This piece joins a robot arm's shoulder box to the output of its strongest joint. Heights run from the joint's output face (0); angles are common to both ends.

- Joint: face Ø110; spigot Ø84.88, 2 high; sixteen M3 threads on a 104 circle from 11.25°; a 2.5 dowel at 0°; eight load-carrying 3 mm dowels from 22.5°, on the same circle.
- A Ø28 collar and cable mouth stand up to 16.5 inside. The leads need a 36 mm way into the box.
- Box front at 43.5: a Ø44 opening, 6 deep. On a 60 circle, nine M6 screws come from inside the box at 0, ±25.7, ±51.4, ±77.1 and ±128.6°, and two 6 mm dowels at ±102.9°.
- Two Ø8 air filters in the box front, at 43.2 radius and ±79°, must stay open.
- 450 N m of torque in an emergency stop; in other poses up to 120 N m of bending.
- Three a year.

The torque runs straight from one ring of fasteners to another, which suits a short tube with a flange at one end and a thick wall at the other. I turn it from 7075 bar and mill the outside.

The flange is 4 mm thick. Each load dowel takes 450 / (8 × 0.052) = 1.1 kN, or 90 MPa on the flange. For all eight to share the load, their holes are reamed with the barrel screwed to the joint; the two at the box are reamed likewise. The end wall is 9 mm, enough for 8 mm of M6 thread. A short spigot centres it in the box, round a 40 mm way for the leads.

Between them lies a core with a 72 bore and eight flats 76 apart. At its thinnest, 2 mm, the core alone sees about 26 MPa in shear. Triangular pockets, pointing to either end in turn, cut the Ø98 body down to eight slanted struts. Those that open toward the box leave both filters free, 0.5 mm from the core.

The model, in FreeCAD:

```python
"""Shoulder barrel. The joint's output face, the brief's 0, lies at z = 8.5."""

import math
import FreeCAD as App
import Part
from FreeCAD import Vector


class Bolts:
    def __init__(self, m, pcd, count, start=0):  # thread, circle, number, first angle
        self.m, self.pcd, self.count, self.start = m, pcd, count, start


CLEAR = {2: 2.4, 2.5: 2.9, 3: 3.4, 4: 4.5, 5: 5.5, 6: 6.6, 8: 9}
EDGE = 0.3  # lead-in on every turned edge
SLIP = 0.12  # play of a spigot between links
PRESS = 0.03  # interference of a press fit
FRONT = 98  # from z = 0 to where the arm's axes cross in the shoulder box; BOX_FRONT counts from there
RING_D = 110
FLANGE = Bolts(3, 104, 16, 11.25)
DOWEL_D = 2.5
DOWEL_PLAY = 0.1
DOWEL_HOLE = DOWEL_D + DOWEL_PLAY
OUTPUT_PINS = Bolts(3, FLANGE.pcd, 8, 22.5)
SENSOR_SPIGOT = 85
SPIGOT_H = 2
OUT_Z = 8.5  # face that the next link seats on
OUT_T = 4  # that link's flange
BODY_D = 98
BOX_FRONT = 46
NOSE = Bolts(6, 60, 14)  # barrel to box: nine screws, two fitted dowels, and three empty places under the box's floor
NOSE_SCREWS = (0, 1, 2, 3, 5, -5, -3, -2, -1)
NOSE_PINS = (4, -4)
NOSE_PIN_D = 6
NOSE_PILOT, NOSE_WAY, NOSE_T = 44, 40, 9
BARREL_END = FRONT - BOX_FRONT
CORE_AF, CORE_BORE, POCKET_R = 76, 72, 3.2  # the eight-sided core under the ribs


def broken(profile):
    """A turned outline (diameter, z), counter-clockwise, with a chamfer on each square outside corner."""
    points = []
    for before, here, after in zip(profile[-1:] + profile, profile, profile[1:] + profile[:1]):
        a, b = (Vector((q[0] - p[0]) / 2, q[1] - p[1], 0) for p, q in ((before, here), (here, after)))
        size = min(EDGE, a.Length / 3, b.Length / 3)
        a.normalize()
        b.normalize()
        if a.cross(b).z > 0.99:
            points += [(here[0] - 2 * size * a.x, here[1] - size * a.y), (here[0] + 2 * size * b.x, here[1] + size * b.y)]
        else:
            points.append(here)
    return points


def section(profile):
    points = [Vector(d / 2, 0, z) for d, z in broken(profile)]
    return Part.Face(Part.makePolygon(points + points[:1]))


def polar(radius, angle):
    return radius * math.cos(math.radians(angle)), radius * math.sin(math.radians(angle))


def angles(bolts):
    return [bolts.start + k * 360 / bolts.count for k in range(bolts.count)]


def spots(bolts):
    return [polar(bolts.pcd / 2, angle) for angle in angles(bolts)]


def holes(places, d, top, depth):
    return [Part.makeCylinder(d / 2, depth, Vector(x, y, top - depth)) for x, y in places]


NOSE_SPOTS, NOSE_PIN_SPOTS = ([spots(NOSE)[k] for k in places] for places in (NOSE_SCREWS, NOSE_PINS))
DOWEL_AT = (FLANGE.pcd / 2, 0)
OUT_BACK = OUT_Z + OUT_T
SPIGOT_SEAT = [(CORE_BORE, OUT_Z + SPIGOT_H + 0.5), (SENSOR_SPIGOT, OUT_Z + SPIGOT_H + 0.5), (SENSOR_SPIGOT, OUT_Z), (RING_D, OUT_Z), (RING_D, OUT_BACK), (BODY_D, OUT_BACK)]
BARREL = [*SPIGOT_SEAT, (BODY_D, BARREL_END), (NOSE_PILOT - SLIP, BARREL_END), (NOSE_PILOT - SLIP, BARREL_END + 3), (NOSE_WAY, BARREL_END + 3),
          (NOSE_WAY, BARREL_END - NOSE_T), (CORE_BORE, BARREL_END - NOSE_T)]


def truss_pocket(angle):
    """Triangular pockets point to the flange and to the box in turn, and leave eight slanted struts."""
    near, far = OUT_BACK + 2, BARREL_END
    corners = [(near - 3, 0), (far + 8, -34), (far + 8, 34)] if angle % 90 == 0 else [(far + 1, 0), (near, 31), (near, -31)]
    points = [Vector(CORE_AF / 2, y, z) for z, y in corners]
    pocket = Part.Face(Part.makePolygon(points + points[:1])).extrude(Vector(BODY_D / 2, 0, 0))
    pocket = pocket.makeFillet(POCKET_R, [e for e in pocket.Edges if e.BoundBox.XLength > 1])
    return pocket.rotated(Vector(0, 0, 0), Vector(0, 0, 1), angle)


piece = section(BARREL).revolve(Vector(0, 0, 0), Vector(0, 0, 1), 360)
for angle in range(0, 360, 45):
    piece = piece.cut(truss_pocket(angle))

piece = piece.cut(
    holes(spots(FLANGE), CLEAR[FLANGE.m], OUT_BACK, OUT_T)
    + holes([DOWEL_AT], DOWEL_HOLE, OUT_BACK, OUT_T)
    + holes(spots(OUTPUT_PINS), OUTPUT_PINS.m, OUT_BACK, OUT_T)
    + holes(NOSE_SPOTS, NOSE.m, BARREL_END, NOSE_T)
    + holes(NOSE_PIN_SPOTS, NOSE_PIN_D - PRESS, BARREL_END, NOSE_T)
)

result = piece.removeSplitter()
Part.show(result)
```
